Two small limit switches in a therapy machine's drive are adjusted by sliding them along slots in a 2 mm plate. Behind the plate, each needs something for its screws to tighten into.

- Two M2 x 12 screws, 9.5 mm apart, pass through the 6.4 mm thick switch and the plate.
- The slots are 2.3 mm wide and let the switch move 1.3 mm to either side, square to the line of the screws. The part must follow.
- A housing wall runs about 8 mm from that line at its nearest.
- The fitter reaches only the screw heads while adjusting, so nothing behind may turn or drop off.
- Light load, slight vibration, dry interior.
- 400 a year, two per machine.

Two loose M2 nuts would spin behind the plate where no spanner reaches. One strip with both threads cannot turn, because each screw holds it against the other, and it slides along with the switch.

I cut it from 2 mm S235 by laser, 16 x 6 mm with 1.5 mm corners, and tap the two M2 holes 9.5 mm apart in a jig. Two millimetres gives five turns of thread, enough for a switch that weighs a few grams. The screws have 3.6 mm left after the switch and the plate, so they fill the thread and stand 1.6 mm through.

The strip lies across the slots. At 16 mm long it reaches 2.1 mm past the outer edge of each 2.3 mm slot, so it bears on the plate to both sides of every screw. At 6 mm wide, its edge stays clear of the housing wall even when it is slid 1.3 mm towards it. Zinc plating keeps the threads free for later adjustment.

CAD program (CadQuery, mm):

```python
"""Nut strip."""

import cadquery as cq

SENSOR_T = 2
SWITCH_PITCH = 9.5
NUT_STRIP = (16, 6)


def nut_strip():
    """Takes both screws of a switch, behind the plate."""
    return (
        cq.Workplane("XY")
        .box(*NUT_STRIP, SENSOR_T, centered=(True, True, False))
        .edges("|Z")
        .fillet(1.5)
        .faces(">Z")
        .workplane()
        .pushPoints([(side * SWITCH_PITCH / 2, 0) for side in (-1, 1)])
        .hole(2)
    )


result = nut_strip()
```
